This upright locates a machine's bridge on its base. Datum: inner face (x outward), centre line (y back), bench (z). Points are (y, z).

Base, against the inner face up to z 170: M8 threads at y ±31, z 47, 82, 117; 6 mm dowels at (−31, 135), (31, 64.5), 6.5 proud; cable window y ±18, z 48 to 92.

Beam end: M6 threads at (0, 528), (18, 528), (0, 568), (0, 608), (18, 608); dowels at (9, 528), (9, 608), 8 proud; hollow from y 6 back, z 534 to 602.

M4 screws: inner cover (±31, 184), (±31, 420); buffer (−39, 568); front panel, 45 ahead of the centre line, at x 17, z 533 and 603.

Nine cables and two air lines, up to 7 mm thick, pass hidden from window to hollow. The beam's drive pulls 209 N along x, shared by two uprights. 200 a year.

A solid bar gives exact faces for dowels and room for a cable channel, so I mill the column from 25 x 90 mm flat bar of 6061-T6, 603 mm long, and paint it.

The channel is 20 mm deep from the inner face, which leaves a closed 5 mm outer wall. It starts at the window, 36 mm wide. Above z 430 it steps back to y 25 to 42, because the bolts at y 0 and 18 stand in the straight way, and it ends at z 605 beside the beam's hollow.

All four dowel holes are 6.03 mm, 9 deep, and cut in one set-up, since they set the bridge's position. The M8 heads sink 10 mm and the M6 heads 8, so nothing stands out.

Half the drive's pull, 105 N over 411 mm between the bolt groups, gives 21.5 N m at each end. Through the channel's section (I = 86,600 mm⁴) that is 3.4 MPa. The outer face also has two rows of spare M4 threads.

The part in CadQuery (millimetres):

```python
"""Left column."""

import cadquery as cq


def both(size):
    return (-size, size)


def row(first, pitch, count):
    return [first + k * pitch for k in range(count)]


PITCH = {2.5: 0.45, 3: 0.5, 4: 0.7, 5: 0.8, 6: 1, 8: 1.25, 10: 1}  # M10 is fine
CLEAR = {2.5: 2.9, 3: 3.4, 4: 4.5, 5: 5.5, 6: 6.6, 8: 9}
SINK = {3: 6.2, 4: 8, 5: 9.5, 6: 11, 8: 14}
FRAME_DOWEL_SLIP = 6.03
BASE_HALF = 335
PAD_WINDOW = ((-18, 18), (48, 92))
BLOCK_HEIGHT = 28
COLUMN = 25
COLUMN_HALF = 45
COLUMN_Y = 517
COLUMN_Z = (24, 627)
COLUMN_BOLT_Y, COLUMN_BOLT_Z, COLUMN_SPARE_Z, COLUMN_COVER_Z = 31, (47, 82, 117), row(190, 12, 10), (184, 420)
CHANNEL_DEPTH, PAD_DOWELS, BEAM_DOWELS = 20, [(-31, 135), (31, 64.5)], [(15, -40), (15, 40)]
BEAM_Y = 511
BEAM_Z = 568
BEAM_BOLTS = [(6, -40), (6, 40), (24, -40), (24, 40)]
MIDDLE_BOLT = (6, 0)
FASCIA_SCREW = (352, 35)
PLATE = 10

OUTER = cq.Workplane("YZ", origin=(COLUMN, 0, 0))
INNER = cq.Workplane("ZY")  # takes (z, y)
FRONT = cq.Workplane("XZ", origin=(0, -COLUMN_HALF, 0))


def counterbored(part, face, points, size, sink):
    return part.copyWorkplane(face).pushPoints(points).cboreHole(CLEAR[size], SINK[size], sink)


def blind_tapped(part, face, points, size, depth):
    """A thread of this depth, its core drilled three pitches deeper."""
    part = part.copyWorkplane(face).pushPoints(points).hole(size, depth)
    core = round(size - PITCH[size], 2)
    return part.copyWorkplane(face).pushPoints(points).hole(core, depth + 3 * PITCH[size])


def swapped(points):
    return [(z, y) for y, z in points]


COLUMN_BOLTS = [(y, z) for y in both(COLUMN_BOLT_Y) for z in COLUMN_BOLT_Z]


def column_bolts(bolts):
    return [(BEAM_Y + y - COLUMN_Y, BEAM_Z + z) for y, z in bolts]


COLUMN_SPARES = [(y, z) for y in both(COLUMN_BOLT_Y) for z in COLUMN_SPARE_Z]
COLUMN_COVER_SCREWS = [(y, z) for y in both(COLUMN_BOLT_Y) for z in COLUMN_COVER_Z]
X_BUFFER_Y = BEAM_Y - BLOCK_HEIGHT - PLATE / 2


def plain_column():
    """What both columns share. The origin is on the inner face, level with the bench."""
    (front, rear), foot = PAD_WINDOW[0], PAD_WINDOW[1][0]
    column = cq.Workplane("XY", origin=(0, -COLUMN_HALF, COLUMN_Z[0])).box(
        COLUMN, 2 * COLUMN_HALF, COLUMN_Z[1] - COLUMN_Z[0], centered=False
    )
    channel = (  # for cables
        cq.Workplane("YZ")
        .polyline([(front, foot), (rear, foot), (rear, 430), (42, 455), (42, 605), (25, 605), (25, 512), (front, 465)])
        .close()
        .extrude(CHANNEL_DEPTH)
        .edges("|X")
        .fillet(7)
    )
    column = column.cut(channel)
    column = counterbored(column, OUTER, COLUMN_BOLTS, 8, 10)
    column = counterbored(column, OUTER, column_bolts(BEAM_BOLTS), 6, 8)
    column = blind_tapped(column, OUTER, COLUMN_SPARES, 4, 7)
    column = blind_tapped(column, INNER, swapped(COLUMN_COVER_SCREWS + [(X_BUFFER_Y - COLUMN_Y, BEAM_Z)]), 4, 9)
    fascia_screws = [(FASCIA_SCREW[0] - BASE_HALF, BEAM_Z + z) for z in both(FASCIA_SCREW[1])]
    return blind_tapped(column, FRONT, fascia_screws, 4, 11)


def make_left_column():
    """Its dowel holes locate the gantry on the base. The last step mirrors the part, so outward is -x here."""
    column = (
        plain_column()
        .copyWorkplane(INNER)
        .pushPoints(swapped(PAD_DOWELS + column_bolts(BEAM_DOWELS)))
        .hole(FRAME_DOWEL_SLIP, 9)
    )
    column = counterbored(column, OUTER, column_bolts([MIDDLE_BOLT]), 6, 8)
    return column.mirror("YZ")


result = make_left_column()
```
